- The sliding upright of a height-adjustable stand. It carries a swivelling arm and is raised once, by up to 116 mm, then clamped.
- Heights are above the floor, with the arm at its lowest.
- Outside it: a fixed column with a 140.3 mm bore, honed from 185 to 535.
- On top: a steel flange with a socket of 140.3 mm bore, from 535 to 560.
- Inside, near the bottom: a steel disc with its underside at 201, where a jack pushes.
- An M12 screw through the fixed column at 500 keeps it from turning during the lift.
- Four M16 screws in the fixed column press on it: at 498 and 384 on the side opposite the M12 screw, at 384 and 327 a quarter turn away.
- Load when raised: 580 N m of bending at the fixed column's top and 990 N m of twist.
- 200 a year.

A tube suits this: it slides, takes twist and leaves the middle free for the jack. I saw it from 140 × 6 mm tube and grind the outside to 139.8 mm, which leaves 0.5 mm in the honed bore. Drawn tube can be several tenths under 140 mm; where it is below 139.8 mm it stays unground, which only adds play, and the clamp screws take that up. Bending is only about 8 N/mm². The clamp screws press directly on the wall, and S355 resists their dents better than S235; that is to be tested.

The tube runs from 193 to 560 mm, so it is 367 mm long. The top fills the flange's socket. The bottom is set by the raised position: it then stands at 309 mm, still 18 mm below the lowest clamp screw's centre, with 226 mm inside the honed bore.

One slot in one wall takes the M12 screw. It is 12.2 mm wide, and its end centres are 122 mm apart: the 116 mm lift plus 3 mm at each end, so the slot never stops the jack.

The model, in CadQuery:

```python
"""Inner column."""

import cadquery as cq

INNER_TUBE, INNER_D, INNER_WALL, INNER_BOTTOM = 140, 139.8, 6, 193
INNER_TOP = 560
LIFT = 116  # the jack's stroke
KEY_Z, KEY_SLOT_W, KEY_OVERRUN = 500, 12.2, 3

INNER_BORE = INNER_TUBE - 2 * INNER_WALL

column = (
    cq.Workplane("XY")
    .workplane(offset=INNER_BOTTOM)
    .circle(INNER_D / 2)
    .circle(INNER_BORE / 2)
    .extrude(INNER_TOP - INNER_BOTTOM)
)

# the key screw's slot
key_slot = (
    cq.Workplane("XZ")
    .center(0, KEY_Z - LIFT / 2)
    .slot2D(LIFT + 2 * KEY_OVERRUN + KEY_SLOT_W, KEY_SLOT_W, 90)
    .extrude(-INNER_D)
)

result = column.cut(key_slot)
```
